The front left foot of a drone's cage gathers three rods at one point, and a post and a sill rod at another. Datum A is the first point; X is starboard, Y ahead, Z up, in mm.

- From A, 2 mm rods run toward (−38, −92, 0), (92, −92, 0) and (−52, 36, 79.5).
- Point B lies at (14.9, 32.1, 0). From it a 5 mm post rises along (−45, 34, 79.5), and a 2 mm sill rod runs along +X to a matching foot 154 mm away.
- All ends stop 4 mm from A or B.
- The sill rod goes in after both feet are fixed.
- The floor is 4.5 mm below A and B.
- A landing may put 15 N on B alone.
- Expect damp, soot and knocks.
- Yearly need: 100.

Two joints 35 mm apart have to act as one foot, so I print them as one piece in PA12. Five directions in space rule out simple machining, and 100 a year needs no mould.

A 9 mm ball sits at each point and rests on the floor. A 7 mm bar joins them. If the post gave no support, 15 N at B would bend the bar with 15 × 35.4 = 531 N·mm. Over a section modulus of 33.7 mm³ that is 16 MPa, which printed nylon bears.

Rod sleeves are 5.6 mm across with 2.3 mm bores. The post's sleeve is 8.6 mm across with a 5.3 mm bore. Webs stiffen the ring rod's sleeve against the spoke and the slanting rod.

The sill bore runs right through B, so the rod can be slid in endways between two fixed feet. The other seats are blind.

The model, in CadQuery:

```python
"""Base front left."""

import math
import cadquery as cq

ORIGIN = cq.Vector(0, 0, 0)
RIGHT = cq.Vector(1, 0, 0)
LEAD_IN = 0.4
BOND = 0.3  # play across a bonded seat in a sintered piece
BASE_R, BASE_Z = 130, 4.5
RING_R = 192
LOWER_Z = 84
POST_X, POST_Y = 122, 158
FOOT_X, FOOT_Y = 77, 124
TWIN = 11  # the slanting rod's upper end lies this far to one side of the ring's corner
ROD_D = 2
POST_D = 5
ROD_STOP = 4  # rods end this far from a node's centre
SOCKET_L, SLEEVE_WALL, KNUCKLE_D, WEB_T = 14, 1.8, 9, 3


def way(start, end):
    return (end - start).normalized()


def turned(profile, at, toward):
    """A profile of (radius, height) points, revolved about a line."""
    across = cq.Plane(at, normal=toward).xDir
    section = cq.Workplane(cq.Plane(at, across, across.cross(toward)))
    return section.polyline(profile).close().revolve(360, (0, 0), (0, 1))


def rod(start, end, d):
    frame = cq.Plane(start, normal=way(start, end))
    return cq.Workplane(frame).circle(d / 2).extrude((end - start).Length)


def ball(at, r):
    return cq.Workplane("XY", origin=at.toTuple()).sphere(r)


def seat(mouth, inward, d, depth, lead=LEAD_IN):
    """A blind bore with a lead-in."""
    return turned([(0, -0.01), (d / 2 + lead, -0.01), (d / 2, lead), (d / 2, depth), (0, depth)], mouth, inward)


def polar(radius, bearing, z):
    return cq.Vector(radius * math.sin(math.radians(bearing)), radius * math.cos(math.radians(bearing)), z)


def base(bearing):
    return polar(BASE_R, bearing, BASE_Z)


def lower(bearing, aside=0):
    return polar(RING_R, bearing, LOWER_Z) + polar(aside, bearing + 90, 0)


BASE_HUB = cq.Vector(0, 0, BASE_Z)
FOOT = cq.Vector(FOOT_X, FOOT_Y, BASE_Z)
POST_LOW = cq.Vector(POST_X, POST_Y, LOWER_Z)


def sleeve(at, toward, d=ROD_D, length=SOCKET_L):
    r = d / 2 + SLEEVE_WALL
    return turned([(0, 2), (r, 2), (r, length - 0.6), (r - 0.6, length), (0, length)], at, toward)


def knuckle(at, ways, d=KNUCKLE_D):
    body = ball(at, d / 2)
    for toward in ways:
        body = body.union(sleeve(at, toward))
    return body


def web(at, first, second):
    """A gusset between two sleeves."""
    reach, angle = SOCKET_L - 1, first.getAngle(second)
    return (
        cq.Workplane(cq.Plane(at, first, first.cross(second)))
        .workplane(offset=-WEB_T / 2)
        .polyline([(0, 0), (reach, 0), (reach * math.cos(angle), reach * math.sin(angle))])
        .close()
        .extrude(WEB_T)
    )


def sockets(body, at, ways, d=ROD_D, length=SOCKET_L, fed=False):
    """Rod seats; one that is fed runs on through the back of the node."""
    for toward in ways:
        depth = length + (SOCKET_L if fed else 0.5 - ROD_STOP)
        body = body.cut(seat(at + toward * length, -toward, d + BOND, depth))
    if fed:
        body = body.cut(ball(at, ROD_D))
    return body


def make_base_front_right():
    foot = FOOT - base(45)
    ring, spoke, slant = (way(base(45), end) for end in (base(90), BASE_HUB, lower(45, TWIN)))
    post = way(FOOT, POST_LOW)
    part = (
        knuckle(ORIGIN, [ring, spoke, slant])
        .union(rod(ORIGIN, foot, KNUCKLE_D - 2))
        .union(knuckle(foot, [-RIGHT]))
        .union(sleeve(foot + post, post, POST_D, SOCKET_L - 1))
        .union(rod(foot, foot + post * 4, KNUCKLE_D - 1))
        .union(web(ORIGIN, ring, spoke))
        .union(web(ORIGIN, ring, slant))
    )
    part = sockets(part, ORIGIN, [ring, spoke, slant])
    part = sockets(part, foot, [post], POST_D)
    return sockets(part, foot, [-RIGHT], fed=True)


result = make_base_front_right().mirror("YZ")
```
